The thumb of a prosthesis wearer presses objects against this soft grip on the palm side of each fingertip, with up to 49 N, wet, greasy or dry. It stays for life on a printed nylon core that lies about 1.5 mm under the fingertip's surface; from the tip joint's axis, with x along the finger, the core has a ledge on each side at y = −2.2 from x = 3 to 14, set in to 4.6 mm from the middle, and three 1.4 mm cross holes at (7.5, −4.4), (10.7, −4.6) and (13.9, −4.4). The core begins at x = 1.2; behind that the finger's middle link, 10 mm wide, turns between two side flaps of the grip and needs 0.3 mm on each side. A 4.4 mm screw hole at y = −0.4 must stay open through the front, the fingertip is 16.6 mm wide, and a year's output is 400.

A grip that must stay soft, bear washing and never come off is best moulded in place. Silicone is pressed onto the primed core in a mould, with a pin to keep the 4.4 mm screw hole open.

Primer holds the faces, and the shape holds the rest. The pad's edges tuck in over the two ledges, and three strands run through the cross holes and join its two sides, so it stays on even where the primer lets go. The ledges run only from x = 3 to 14, though. Behind them, and round the front of the fingertip, primer alone holds the edge at the seam, so try each pad there with a fingernail before it is fitted.

Six grooves cross the pad, each 1.3 mm wide and about 0.45 mm deep. They give edges that bite and let water out from under the grip. With about 1.5 mm of silicone, about 1 mm is left under a groove, so the nylon does not show through. A fine raised line, 0.4 mm wide and 0.15 mm high, runs down the middle.

The part in CadQuery (millimetres):

```python
"""Tip pad."""

import math
import cadquery as cq

TIP = (56.9, -5.8)
MIDDLE_W = 5
POST_LEAN = -20
TIP_SCREW_Y = -0.4
TIP_FULL = (2.4, 2.6)
COVER_PLAY = 0.3
GROOVE_W = 1.3
GROOVE_DEPTH = 0.45
TIP_ROWS = [(-7, 6.9, -4.2, 7.8, -0.4), (0, 7.3, -5.7, 7.3, -0.5), (6, 8, -6.8, 6.3, -0.7), (10, 8.3, -7.9, 5.3, -1),
            (13, 8, -8.3, 4.4, -1.3), (16, 7, -7.8, 2.9, -1.6), (18.3, 5.2, -6.2, 1.4, -1.7), (19.7, 2.8, -4, 0, -1.7), (20.2, 0.7, -2.3, -1.2, -1.7)]
TIP_SEAM = [(-9, 0), (1.4, -0.6), (6.5, 0.4), (11, -0.2), (15.5, -1.1), (23, -0.8)]
TIP_GROOVES = [((57, -8.6), (57.7, -13.5)), ((59.8, -8.9), (60.6, -15.5)), ((62.8, -9.2), (63.6, -18)), ((65.6, -10.7), (66.9, -19.5)),
               ((68.4, -12.5), (70.3, -20)), ((71.6, -14.3), (74, -18))]
TIP_PAD_T, TIP_RELIEF_R, TIP_FLAP = 1.5, 3.2, 1.2
TIP_LINE, TIP_LINE_X = (0.4, 0.15), (2, 17.5)  # the fine raised line down the middle of the pad: width and height, and its ends
TUCK_X, TUCK_Y, TUCK_W, STRAND_D, STRANDS = (3, 14), -2.2, 4.6, 1.4, [(7.5, -4.4), (10.7, -4.6), (13.9, -4.4)]
PLUG_D = 4.4
PLUG_FROM = 16


def polar(centre, radius, angle):
    return centre[0] + radius * math.cos(math.radians(angle)), centre[1] + radius * math.sin(math.radians(angle))


def bearing(a, b):
    return math.degrees(math.atan2(b[1] - a[1], b[0] - a[0]))


AT_TIP = cq.Location((*TIP, 0), (0, 0, 1), POST_LEAN)
FAR = 60


def level(z):
    return cq.Workplane("XY", origin=(0, 0, z))


def outline(plane, circles):
    """A closed wire of tangent lines and arcs round the circles."""
    ways = [bearing(a, b) - 90 + math.degrees(math.asin((ra - rb) / math.dist(a, b))) for (a, ra), (b, rb) in zip(circles, circles[1:] + circles[:1])]
    path = plane.moveTo(*polar(*circles[0], ways[-1]))
    for k, (centre, r) in enumerate(circles):
        before, after, (following, next_r) = ways[k - 1], ways[k], circles[(k + 1) % len(circles)]
        turn = (after - before) % 360 if r > 0 else -((before - after) % 360)
        if r:
            path = path.threePointArc(polar(centre, r, before + turn / 2), polar(centre, r, after))
        path = path.lineTo(*polar(following, next_r, after))
    return path.close()


def rounded(plane, corners):
    """A closed wire with the corners (x, y, radius)."""
    circles = []
    for k, (x, y, r) in enumerate(corners):
        way = bearing(corners[k - 1], (x, y))
        turn = (bearing((x, y), corners[(k + 1) % len(corners)]) - way + 180) % 360 - 180
        r = math.copysign(r, turn)
        circles.append((polar((x, y), r / math.cos(math.radians(turn / 2)), way + turn / 2 + 90), r))
    return outline(plane, circles)


def between(rows, count, steps=None):
    """Rows at even steps, on curves that pass through the given ones and never overshoot them."""
    steps = steps or [1] * (len(rows) - 1)
    rates = [[(v - u) / h for u, v in zip(a, b)] for a, b, h in zip(rows, rows[1:], steps)]
    slopes = [rates[0], *([2 * p * q / (p + q) if p * q > 0 else 0 for p, q in zip(a, b)] for a, b in zip(rates, rates[1:])), rates[-1]]
    out = []
    for i in range(count):
        s, k = i * sum(steps) / (count - 1), 0
        while k < len(steps) - 1 and s > steps[k]:
            s, k = s - steps[k], k + 1
        t, h = s / steps[k], steps[k]
        out.append([(1 + 2 * t) * (1 - t) ** 2 * a + t * (1 - t) ** 2 * h * p + t * t * (3 - 2 * t) * b + t * t * (t - 1) * h * q
                    for a, b, p, q in zip(rows[k], rows[k + 1], slopes[k], slopes[k + 1])])
    return out


def oval(angle, full):
    """A point of a unit oval: full is 2 for a circle and more for a squarer one."""
    c, s = polar((0, 0), 1, angle)
    r = (abs(c) ** full + abs(s) ** full) ** (-1 / full)
    return r * c, r * s


def skin(rings):
    """A smooth solid through closed rings of points."""
    def arc(ring, start, count):
        at = lambda k: ring[k % len(ring)]
        ways = [((at(k + 1) - at(k - 1)) * 8 - at(k + 2) + at(k - 2)) * (1 / 12) for k in (start, start + count)]
        return cq.Edge.makeSpline([at(start + k) for k in range(count + 1)], tangents=ways, parameters=list(range(count + 1)), scale=False)
    half = len(rings[0]) // 2
    return cq.Solid.makeLoft([cq.Wire.assembleEdges([arc(ring, 0, half), arc(ring, half, half)]) for ring in rings])


def cover_body(rows, full, count):
    steps = [math.hypot(b[0] - a[0], b[1] - a[1]) for a, b in zip(rows, rows[1:])]
    points = [oval(a, full[a > 180]) for a in range(90, 360, 15)] + [oval(a, full[0]) for a in range(0, 90, 15)]
    return skin([[cq.Vector(x, mid + s * (back - mid if s > 0 else mid - palm), c * w) for c, s in points]
                 for x, w, palm, back, mid in between(rows, count, steps)])


def tip_body(wall=0):
    x0, w0, palm0, back0, _ = max(TIP_ROWS, key=lambda row: row[1])
    along, across, high = 1 - wall / (TIP_ROWS[-1][0] - x0), 1 - wall / w0, 1 - 2 * wall / (back0 - palm0)
    body = cover_body([(min(x, x0 + (x - x0) * along), w * across, mid + (palm - mid) * high, mid + (back - mid) * high, mid)
                       for x, w, palm, back, mid in TIP_ROWS], TIP_FULL, 18)
    return cq.Workplane(obj=body)


def grooves(plane, lines):
    for a, b in lines:
        middle = polar(((a[0] + b[0]) / 2, (a[1] + b[1]) / 2), 0.4, bearing(a, b) - 90)
        plane = plane.moveTo(*a).threePointArc(middle, b)
    return plane.offset2D(GROOVE_W / 2)


def plug_bore():
    return cq.Workplane("YZ", origin=(PLUG_FROM, TIP_SCREW_Y, 0)).circle(PLUG_D / 2).extrude(10)


def tip_relief():
    """The room in which the middle link turns."""
    half = MIDDLE_W + COVER_PLAY
    circles = [((-12, -12), 0), ((TIP_FLAP, -12), 0), ((TIP_FLAP, -3.3), 0), ((0, 0), TIP_RELIEF_R), ((-12, 4.3), 0)]
    return outline(level(-half), circles).extrude(2 * half)


def tip_blank():
    corners = [(-4, -4.1, 1), (-3, -12, 0), (25, -12, 0), (25, 12, 0), (1, 12, 0), (-5.4, 6.4, 0.5), (-4.2, 4.4, 3), (-6, 0, 5)]
    return tip_body().intersect(rounded(level(-10), corners).extrude(20)).cut(tip_relief())


def below_seam():
    (x0, y0), (x1, y1) = TIP_SEAM[0], TIP_SEAM[-1]
    return (
        level(-FAR)
        .spline(TIP_SEAM)
        .lineTo(x1 + FAR, y1)
        .lineTo(x1 + FAR, y1 - FAR)
        .lineTo(x0 - FAR, y0 - FAR)
        .lineTo(x0 - FAR, y0)
        .close()
        .extrude(2 * FAR)
    )


def tip_pad_room():
    """All that is silicone in the fingertip: the palm side of the seam, less the cover's core."""
    core = tip_body(TIP_PAD_T).intersect(cq.Workplane("YZ", origin=(TIP_FLAP, 0, 0)).rect(FAR, FAR).extrude(FAR))
    tuck = [(TUCK_X[0], TUCK_Y, 0.8), (TUCK_X[1], TUCK_Y, 0.8), (TUCK_X[1], 10, 0), (TUCK_X[0], 10, 0)]
    for z in (TUCK_W, -TUCK_W - 5):
        core = core.cut(rounded(level(z), tuck).extrude(5))
    core = core.cut(level(-FAR).pushPoints(STRANDS).circle(STRAND_D / 2).extrude(2 * FAR))
    return below_seam().cut(core)


# the grooves are given in the finger's side plane
side_plane = cq.Workplane(cq.Plane(AT_TIP.inverse)).workplane(offset=-12)
cuts = grooves(side_plane, TIP_GROOVES).extrude(24).cut(tip_body(GROOVE_DEPTH))

line = (
    cq.Workplane("XY")
    .box(TIP_LINE_X[1] - TIP_LINE_X[0], 10, TIP_LINE[0], centered=(False, False, True))
    .translate((TIP_LINE_X[0], TUCK_Y - 10, 0))
    .intersect(tip_body(-TIP_LINE[1]))
)

pad = tip_blank().union(line).intersect(tip_pad_room()).cut(cuts).cut(plug_bore())

result = pad
```
